- Job: two leads come out of a swinging cable loop into a printer's moving column. Their pull must stop here, before it reaches a motor plug and a small sensor.
- Seat: the flat side of an aluminium motor block, with one M3 thread, 7 deep. This thread is the datum.
- The block's lower edge is 8 below the thread, and its nearer side edge is 4 away.
- Leads, both running level across the face: 4 mm diameter, 5.5 above the thread; 2.5 mm diameter, 4.5 below it.
- Both leads already have their plugs on when they are laid in.
- Load: an occasional tug of 10 N along a lead, and constant small movement.
- Dry, indoors, behind a cover. 50 a year.

Plugs won't pass through closed holes, so the leads lie in open grooves that the motor block's face closes. One M3 screw between them clamps both.

- Each groove is as wide as its lead and 0.3 mm shallower than its diameter. Tightening the screw squeezes both leads by the same 0.3 mm, and the clamp then bottoms on the block, so they can't be crushed.
- The body is 7 wide, 18 high and 6 thick. It stays within the block's edges and keeps 2.3 mm of wall behind the thicker lead.
- At least 1.5 mm of wall stands between the screw hole and each groove.
- The top and bottom edges of the outer face are rounded at 2 mm.

Fifty small clamps don't repay a mould, so it is printed in PA12 powder and left unpainted. Whether 0.3 mm of squeeze holds 10 N depends on the sheath, and is to be tested.

The part in build123d (millimetres):

```python
"""Lead clamp. Takes the loop's pull off the Z motor's plug and the Z sensor; it lies on y = 0, and the leads run along X."""

from build123d import *

X = Vector(1, 0, 0)
Y = Vector(0, 1, 0)
CUT = Mode.SUBTRACT
CLEAR = {2.5: 2.9, 3: 3.4, 4: 4.5, 5: 5.5, 6: 6.6}
LINE_PINCH, Z_LEADS = 0.3, ((4, 20.5), (2.5, 25.5))  # the Z motor's and Z sensor's leads: diameter, and place in the cable loop, which isn't used here
LEAD_CLAMP = (7, 6)
LEAD_CLAMP_WAYS = (5.5, -4.5)


def span(width, middle=0):
    return middle - width / 2, middle + width / 2


def rounded(points):
    """A face from corner points; a third number rounds that corner."""
    with BuildSketch() as sketch:
        Polygon(*[p[:2] for p in points], align=None)
        for u, v, r in (p for p in points if len(p) > 2 and p[2]):
            fillet(sketch.vertices().sort_by_distance((u, v, 0))[0], r)
    return sketch.sketch


def section(plane, outline, *voids):
    with BuildSketch(plane) as sketch:
        add(rounded(outline))
        for void in voids:
            add(rounded(void), mode=CUT)
    return sketch.sketch


def prism(axis, ends, outline, *voids, mode=Mode.ADD):
    """Extrudes along X an outline in (y, z), along Y one in (x, z), along Z one in (x, y)."""
    plane = Plane.YZ if axis is X else Plane.XZ if axis is Y else Plane.XY
    start = Plane(axis * min(ends), plane.x_dir, plane.z_dir)
    extrude(section(start, outline, *voids), abs(ends[1] - ends[0]), dir=axis, mode=mode)


def block(xs, ys, zs, mode=Mode.ADD):
    with Locations((min(xs), min(ys), min(zs))):
        Box(*(abs(b - a) for a, b in (xs, ys, zs)), align=Align.MIN, mode=mode)


def boss(points, way, d, length, mode=Mode.ADD):
    with Locations(*[Plane(p, z_dir=way) for p in points]):
        Cylinder(d / 2, length, align=(Align.CENTER, Align.CENTER, Align.MIN), mode=mode)


def drill(points, way, d, depth):
    boss(points, way, d, depth, CUT)


(width, t), (upper, lower) = LEAD_CLAMP, LEAD_CLAMP_WAYS
with BuildPart() as part:
    prism(X, span(width), [(0, lower - 3.5), (0, upper + 4.5), (-t, upper + 4.5, 2), (-t, lower - 3.5, 2)])
    for (d, _), z in zip(Z_LEADS, LEAD_CLAMP_WAYS):
        drill([(-width / 2, LINE_PINCH - d / 2, z)], X, d, width)
        block(span(width), (LINE_PINCH - d / 2, 0), span(d, z), CUT)
    drill([(0, 0, 0)], -Y, CLEAR[3], t)

result = part.part
```
